- Needed: 40 a year, as the standing half of a rotary air union with two passages.
- Distances run back from the rear face of the housing's cap.
- Rotor inside: 16 mm across, with air holes at 13.65 and 23.95. It turns at up to 150 rev/min.
- Ball bearings on the rotor: 23 mm outside, from 1 to 5; 21 mm outside, from 32 to 36. A snap ring behind the second holds the body on.
- Three rotary seals at 8.5, 18.8 and 29.1, each made for a groove 20.9 mm across and 2.2 wide.
- Two M5 elbows with 3.5 mm of thread and 7.8 mm sealing rings: one below at 13.5 for the first air hole, one above at 26 for the second.
- The cap has a loose 2.9 mm hole, 16.6 mm to the right of the axis as seen from the front, to keep the body from turning.
- Pressure up to 8 bar; dry hall.

The seals stand still in this part and rub on the rotor, so its bore needs no hard surface. Anodised 6061 will do. Bore, seal grooves and chambers are turned in one chucking, which keeps the three seals in line.

The bore is 16.2 mm, 0.1 clear of the rotor all round. Between the seal grooves lie two chambers, 18 mm across and 6.5 wide. That width lets the upper port, 2 mm off its chamber's middle, still open fully into it, and leaves a 0.8 mm land beside each seal.

The outside is 38 mm. A flat 11 mm seat is sunk 1 mm for each elbow's ring. The M5 drill stops 12 mm from the axis, 1.5 mm outside the seal groove.

Both bearing seats are relieved behind the outer ring, so their floors touch nothing that turns. A 2.5 mm hole in the front face takes a pin that stands in the cap's loose hole and stops the body without forcing it out of line.

CAD program (CadQuery, mm):

```python
"""Union body. Z runs forward along the axis, X to the right as seen from the front, and Y up; the rear face of the housing's cap is at z = -90."""

import cadquery as cq

PITCH = {2: 0.4, 3: 0.5, 4: 0.7, 5: 0.8}
DOWEL_PRESS = 0.02  # a dowel's tight hole is reamed under size
UNION_BEARINGS = [(17, 23, 4), (15, 21, 4)]  # 6703 in front of the seals and 6702 behind them, so that neither rubs on a seal's track as it goes on
UNION_RING_WALL = 0.8
ROTOR_D = 16
UNION_D, UNION_FRONT, UNION_BACK, UNION_EDGE = 38, -90.5, -126, 2.5
UNION_SEATS = (-95, -122)  # floors of the bearing seats
UNION_SEALS = [-98.5 - 10.3 * k for k in range(3)]
CHAMBERS = [(a + b) / 2 for a, b in zip(UNION_SEALS, UNION_SEALS[1:])]  # first and second passage
UNION_PORTS = [(-1, -103.5), (1, -116)]  # side and station: first and second passage
UNION_BORE, CHAMBER_D, CHAMBER_W, SEAT_RELIEF = ROTOR_D + 0.2, 18, 6.5, (0.8, 0.3)
GLIDE_GROOVE = (ROTOR_D + 4.9, 2.2)
PORT_SEAT, PORT_SEAT_D, PORT_THREAD, PORT_HOLE = 18, 11, 4.8, 2.4
UNION_PIN = (16.6, 0)
UNION_PIN_D = 2.5
UNION_PIN_DEPTH = 5


def tap_drill(d):
    return round(d - PITCH[d], 2)


def drill_depth(d, thread):
    return thread + 1.5 * PITCH[d] + 0.05


def groove(outer, z, width):
    """A ring groove, centred on z."""
    return cq.Workplane("XY", origin=(0, 0, z - width / 2)).circle(outer / 2).extrude(width)


def bearing_seat(outside, face, floor, relief):
    """From the union's end face to its bore; the floor touches only the outer ring."""
    clear = outside - 3 * UNION_RING_WALL
    return [(outside, face), (outside, floor), (clear, floor), (clear, floor + relief), (UNION_BORE, floor + relief)]


UNION_SECTION = [(UNION_D, UNION_FRONT), (UNION_D, UNION_BACK), *bearing_seat(UNION_BEARINGS[1][1], UNION_BACK, UNION_SEATS[1], SEAT_RELIEF[1]),
                 *reversed(bearing_seat(UNION_BEARINGS[0][1], UNION_FRONT, UNION_SEATS[0], -SEAT_RELIEF[0]))]

body = (
    cq.Workplane("XZ")
    .polyline([(d / 2, z) for d, z in UNION_SECTION])
    .close()
    .revolve(360, (0, 0, 0), (0, 1, 0))
)
body = body.faces(">Z").edges().chamfer(0.3)
body = body.faces("<Z").edges(cq.selectors.RadiusNthSelector(0)).chamfer(0.3)
body = body.faces("<Z").edges(cq.selectors.RadiusNthSelector(-1)).fillet(UNION_EDGE)

for z in UNION_SEALS:
    body = body.cut(groove(GLIDE_GROOVE[0], z, GLIDE_GROOVE[1]))
for z in CHAMBERS:
    body = body.cut(groove(CHAMBER_D, z, CHAMBER_W))

for side, z in UNION_PORTS:
    seat = cq.Plane(origin=(0, side * PORT_SEAT, z), xDir=(1, 0, 0), normal=(0, side, 0))
    body = (
        body.cut(cq.Workplane(seat).circle(PORT_SEAT_D / 2).extrude(UNION_D / 2 - PORT_SEAT))
        .cut(cq.Workplane(seat).circle(5 / 2).extrude(-PORT_THREAD))  # M5 air port
        .cut(cq.Workplane(seat).circle(tap_drill(5) / 2).extrude(-drill_depth(5, PORT_THREAD)))
        .cut(cq.Workplane(seat).circle(PORT_HOLE / 2).extrude(-(PORT_SEAT - ROTOR_D / 2)))
    )

# Reamed for a dowel, with a lead-in; the drill goes a little deeper.
pin_hole = UNION_PIN_D - DOWEL_PRESS
body = (
    body.faces(">Z")
    .workplane(origin=(0, 0, 0))
    .pushPoints([UNION_PIN])
    .cskHole(pin_hole, pin_hole + 2 * 0.3, 90, UNION_PIN_DEPTH)
    .pushPoints([UNION_PIN])
    .hole(UNION_PIN_D - 0.2, UNION_PIN_DEPTH + 0.6)
)

result = body
```
